Please design the support for the free end of a long ball screw in a CNC router. There are two per machine, so 120 a year.

The screw ends in a 6000 bearing, 26 outside and 8 wide, held on the shaft. Measured from the outer face of a 4.76 steel end plate, the bearing lies between 17 and 25.5 inside. The plate has a 47.5 hole and four M5 threads on a 47.14 square, both centred on the screw.

Inside the plate, stay within 30 of the screw's axis; moving parts pass beyond that. Outside, 40 is free. The screw is up to 825 long and grows about 0.2 mm when 20 K warmer. It must not be held lengthwise. The radial load is half of a 1.3 kg screw, plus what misalignment adds. The support must be set in line with the nut during assembly, and come off from outside with the screw in place.

Since the bearing lies well inside the plate but the part must come off from outside, it is a flange with a long spigot. The flange is 57.15 square and 12 thick, and lies on the plate's outer face. The 46 spigot reaches 26 inward and just covers the bearing.

The 26 bore runs straight through, without a shoulder, and is finished to H7 (26.000 to 26.021), so the bearing can slide as the screw grows. Small chamfers at both ends of the bore lead it in.

The spigot has 0.75 of play all round in the plate's hole, and the four screw holes are 6.6 for M5. The housing can therefore find its place around the running screw before it is tightened.

It is milled from square 6061-T6 bar. Spigot and bore are cut in one clamping, which keeps them concentric. With 10 mm of wall round the bearing, the small radial load is no concern.

CAD program (FreeCAD, mm):

```python
"""Floating housing. Lies on its plate at z = 0 and reaches through it over the bearing, which is free to slide."""

import FreeCAD as App
import Part
from FreeCAD import Vector

NEMA_PITCH = 47.14
HOUSING_S = 57.15
SPIGOT = 46
SET_HOLE = 6.6
FLOAT_BEARING = (10, 26, 8)
FLOAT_T = 12
FLOAT_L = 26


def row(pitch, count):
    return [pitch * (k - (count - 1) / 2) for k in range(count)]


def four(across, along, x=0, y=0):
    return [(x + a, y + b) for a in row(across, 2) for b in row(along, 2)]


def on(z, points):
    return [(x, y, z) for x, y in points]


NEMA = four(NEMA_PITCH, NEMA_PITCH)


def drill(part, points, d, depth):
    """Holes down into a face that looks up."""
    holes = [Part.makeCylinder(d / 2, depth, Vector(*p), Vector(0, 0, -1)) for p in points]
    return part.cut(holes)


def lead_in(part, radius, z, size=0.5):
    """Chamfers the round edge of that radius at that height."""
    edges = [
        e for e in part.Edges
        if isinstance(e.Curve, Part.Circle)
        and abs(e.Curve.Radius - radius) < 1e-3
        and abs(e.Curve.Center.z - z) < 1e-3
        and abs(e.Curve.Axis.z) > 0.999
    ]
    return part.makeChamfer(size, edges)


housing = Part.makeBox(HOUSING_S, HOUSING_S, FLOAT_T, Vector(-HOUSING_S / 2, -HOUSING_S / 2, 0))
housing = housing.fuse(Part.makeCylinder(SPIGOT / 2, FLOAT_L, Vector(0, 0, -FLOAT_L))).removeSplitter()
housing = drill(housing, [(0, 0, FLOAT_T)], FLOAT_BEARING[1], FLOAT_T + FLOAT_L).removeSplitter()
for radius, z in ((SPIGOT / 2, -FLOAT_L), (FLOAT_BEARING[1] / 2, -FLOAT_L), (FLOAT_BEARING[1] / 2, FLOAT_T)):
    housing = lead_in(housing, radius, z, 0.4)
housing = drill(housing, on(FLOAT_T, NEMA), SET_HOLE, FLOAT_T)

result = housing
Part.show(result)
```
